At the tail of a racing quadcopter an antenna rises toward the rear at 42° from level. This bracket holds its socket. The datum is a cross axis; "down" is measured from it, square to the antenna.

- Two ears, inner faces 12 mm apart, are clamped on the bracket by an M2 screw from each side along the axis. The screws end 2.3 mm from the middle.
- The ears are round about the axis, 2.5 mm in radius. From 4.1 to 7.5 mm down their rear edges are flat, 1.5 mm forward of the axis; a rounded corner ends them at 8.3 mm. Beyond the ears, walls stand 18 mm apart.
- SMA socket: flange 16 × 5.7 mm, two M2 × 4 screws 12.2 mm apart through its 1.6 mm thickness, tail 4 mm across. It is fitted from the rear.
- Battery leads pass below; stay within 15.5 mm down.
- When the craft lands upside down, the antenna's tip, 62 mm from the flange's seat, is pushed toward the frame with up to 7 N.
- The angle must not slip.
- 1,500 a year.

Screws alone would hold the angle only by friction, so the shape has to hold it. I make a T-shaped plate, 3 mm thick. Its upper part is 12 mm wide and fits between the ears. From 5 mm down it widens to 17.6 mm, and these wings lie on the ears' rear edges. A push on the antenna's tip toward the frame presses them harder on.

The socket's hole is 4.3 mm, 10.5 mm down, so the whole flange lies on the plate, which ends at 14.5 mm.

Across that hole and the two flange screws 9.3 mm of width remains. The tip's 7 N × 63.5 mm gives about 32 MPa there, little for 7075, which also takes good M2 threads in 3 mm. The top is rounded to 2.5 mm radius round the cross hole, which leaves 1.5 mm of metal about the thread.

It is milled from bar. A push the other way is held only by the screws' clamping.

The model, in CadQuery:

```python
"""Antenna holder."""

import cadquery as cq

SIDES = (1, -1)  # left, right
CAGE_IN = 9
EAR_T, EAR_R = 3, 2.5
ANTENNA_DROP = 10.5
HOLDER_T, HOLDER_L, WING_FROM, WING_HALF = 3, 14.5, 5, 8.8
HOLDER_HALF = CAGE_IN - EAR_T
SMA_SCREW = 12.2 / 2
SMA_HOLE = 4.3

# Seen along the hinge: x runs along the antenna, -y down the plate.
plate = (
    cq.Workplane("XY")
    .center(0, -HOLDER_L / 2)
    .rect(HOLDER_T, HOLDER_L)
    .extrude(HOLDER_HALF, both=True)
    .edges("|Z")
    .edges("<Y")
    .fillet(0.8)
)

# The plate flares into the hinge barrel where the two meet, at y = -2.
holder = (
    cq.Workplane("XY")
    .circle(EAR_R)
    .extrude(HOLDER_HALF, both=True)
    .union(plate)
    .edges("|Z")
    .edges(cq.selectors.BoxSelector((-EAR_R, -EAR_R, -1), (EAR_R, -1, 1)))
    .fillet(3.1)
)

wings = (
    cq.Workplane("XY")
    .center(0, -(WING_FROM + HOLDER_L) / 2)
    .rect(HOLDER_T, HOLDER_L - WING_FROM)
    .extrude(WING_HALF, both=True)
    .edges("|Z")
    .fillet(0.8)
)

hinge_hole = cq.Workplane("XY").circle(1).extrude(WING_HALF, both=True)
sma_holes = (
    cq.Workplane("YZ", origin=(0, -ANTENNA_DROP, 0))
    .circle(SMA_HOLE / 2)
    .pushPoints([(0, side * SMA_SCREW) for side in SIDES])
    .circle(1)
    .extrude(HOLDER_T, both=True)
)

result = holder.union(wings).cut(hinge_hole).cut(sma_holes)
```
